- The sliding beam of a prosthetic socket's rear strut, between the strut and a panel behind the thigh.
- Datum: the strut's pivot, with the strut shut; z up, y outward.
- Lower end: runs in a channel with its floor at y 25.5, 24.1 mm wide for the first 3.5 mm and 20.1 mm toward the limb. The channel spans z 12.5 to 101; its narrow part starts at z 14.5, with lower corners of R4.2. Travel is 40 mm up.
- A stop screw, M3, enters at z 24.
- A sliding sleeve is fixed to it by M3 screws at x ±13.2, z 105.6, on seats at y 22.1; the sleeve ends at z 110.
- Panel: a pocket 15 mm wide, up to z 217, bears on the outer face at y 25.5; M3 screws at z 204 and 211.5.
- Load: 176 N outward at z 240, for 3 million steps.
- Sweat. 80 a year.

At full length the panel's push acts 179 mm above the channel's mouth: 176 × 0.179 = 31.5 N m. That settles the section. I mill it from 7075 plate, for which I allow 200 MPa in fatigue, and anodise it against sweat.

The tail is a T: flanges 24 mm wide and 3.4 mm thick run under the channel's lips, and the whole is 7 mm thick from z 56 up. It has 171 mm³ on the stretched side, so 184 MPa. It starts at z 13, which leaves 48 mm in the channel at full length. Up to z 19 its back stays at y 22.1, and only there does the 20 mm wide stem start, with a short ramp. A stem that thickens from z 13 on would meet the rounded lower corners of the channel's narrow part about 3 mm before the strut is shut; shut, it would overlap them by up to 0.3 mm. Those corners end at z 18.7, so the stem now clears them by 0.3 mm.

Above the sleeve it is 20 mm wide. A constant 5.5 mm would see about 215 MPa at z 117, so it is 6.2 mm there and thins to 5.5 by z 186, as the moment falls. The tip narrows to 12 mm for the panel's pocket. Two small ears carry the sleeve's screws, outside the 20 mm strip, so no hole weakens it there.

The model, in FreeCAD:

```python
"""Rear stay."""

import math

import FreeCAD as App
import Part
from FreeCAD import Vector

FLAT_Y = 17
CROWN_Y = 31
SLIDER_TOP = 110
STAY_W = 20
REAR_STAY_T, REAR_STAY_ROOT, REAR_STAY_FACE, TIP_W = 5.5, 6.2, 25.5, 12
TAIL_W = 24
TAIL_T = 7
TAIL_LOW = 13
TAIL_FULL = 56
STEM_LOW, STEM_Y = 19, 21.5  # the stem starts above the channel's rounded lower corners, and ramps up to this y within 1 mm
TAIL_CORNER = 6.5
FLANGE_T = 3.4
EAR_AT, EAR_W, EAR_FILLET = (13.2, 105.6), 6, 1.6  # by these two ears it is screwed to the slider
STOP_SCREW_Z = 24
STAY_PAD_Z = (117, 186)
PANEL_ALONG, PANEL_BOTTOM = 240, -47
NOSE_TOP = -23
NOSE_SCREWS = (-36, -28.5)
M3 = 3
M3_CLEAR = 3.4
FAR = 300
LEFT, RIGHT = -1, 1


def outline(corners):
    """A face through (x, z, radius), in the XZ plane."""
    points = [Vector(x, 0, z) for x, z, radius in corners]
    arcs = []
    for i, (x, z, radius) in enumerate(corners):
        corner = points[i]
        back = (points[i - 1] - corner).normalize()
        ahead = (points[(i + 1) % len(points)] - corner).normalize()
        half = back.getAngle(ahead) / 2
        reach = radius / math.tan(half)
        middle = corner + (back + ahead).normalize() * (radius / math.sin(half) - radius)
        arcs.append((corner + back * reach, middle, corner + ahead * reach))
    edges = []
    for i, (start, middle, end) in enumerate(arcs):
        edges.append(Part.LineSegment(arcs[i - 1][2], start).toShape())
        edges.append(Part.Arc(start, middle, end).toShape())
    return Part.Face(Part.Wire(edges))


def both_sides(corners):
    """The right half of an outline, and its mirror image."""
    return [*corners, *[(-x, *rest) for x, *rest in reversed(corners)]]


def screw_hole(diameter, x, z):
    return Part.makeCylinder(diameter / 2, CROWN_Y - FLAT_Y, Vector(x, FLAT_Y, z), Vector(0, 1, 0))


TAIL_BACK = REAR_STAY_FACE - TAIL_T
FLANGE_Y = REAR_STAY_FACE - FLANGE_T


def rear_stay_outline():
    """Seen from the limb, as (x, z)."""
    nose, (x, z), round_end = PANEL_ALONG + PANEL_BOTTOM, EAR_AT, EAR_W / 2 - 0.5
    ear = [(TAIL_W / 2, z - EAR_W / 2, EAR_FILLET), (x + EAR_W / 2, z - EAR_W / 2, round_end),
           (x + EAR_W / 2, z + EAR_W / 2, round_end), (STAY_W / 2, z + EAR_W / 2, EAR_FILLET)]
    return outline(both_sides([(TAIL_W / 2, TAIL_LOW, TAIL_CORNER), *ear, (STAY_W / 2, nose - 7, 5), (TIP_W / 2, nose - 1, 5),
                               (TIP_W / 2, PANEL_ALONG + NOSE_TOP - 2, 3)]))


def rear_stay_back():
    """Its face toward the limb, as (y, z): it thins toward the tail's end, and above the slider."""
    root, thin, (low, high) = REAR_STAY_FACE - REAR_STAY_ROOT, REAR_STAY_FACE - REAR_STAY_T, STAY_PAD_Z
    return [(FLANGE_Y, TAIL_LOW), (FLANGE_Y, STEM_LOW), (STEM_Y, STEM_LOW + 1), (TAIL_BACK, TAIL_FULL), (TAIL_BACK, SLIDER_TOP),
            (root, low), (thin, high), (thin, PANEL_ALONG)]


profile = [*rear_stay_back(), (REAR_STAY_FACE, PANEL_ALONG), (REAR_STAY_FACE, TAIL_LOW)]
points = [Vector(-STAY_W / 2, y, z) for y, z in profile]
stem = Part.Face(Part.makePolygon([*points, points[0]])).extrude(Vector(STAY_W, 0, 0))
flange = Part.makeBox(2 * TAIL_W, FLANGE_T, PANEL_ALONG - TAIL_LOW, Vector(-TAIL_W, FLANGE_Y, TAIL_LOW))
strip = stem.fuse(flange).removeSplitter()
strip = strip.common(rear_stay_outline().extrude(Vector(0, FAR, 0)))

holes = [screw_hole(M3, side * EAR_AT[0], EAR_AT[1]) for side in (LEFT, RIGHT)]
holes.append(screw_hole(M3, 0, STOP_SCREW_Z))
holes += [screw_hole(M3_CLEAR, 0, PANEL_ALONG + z) for z in NOSE_SCREWS]
strip = strip.cut(holes).removeSplitter()

result = strip
Part.show(result)
```
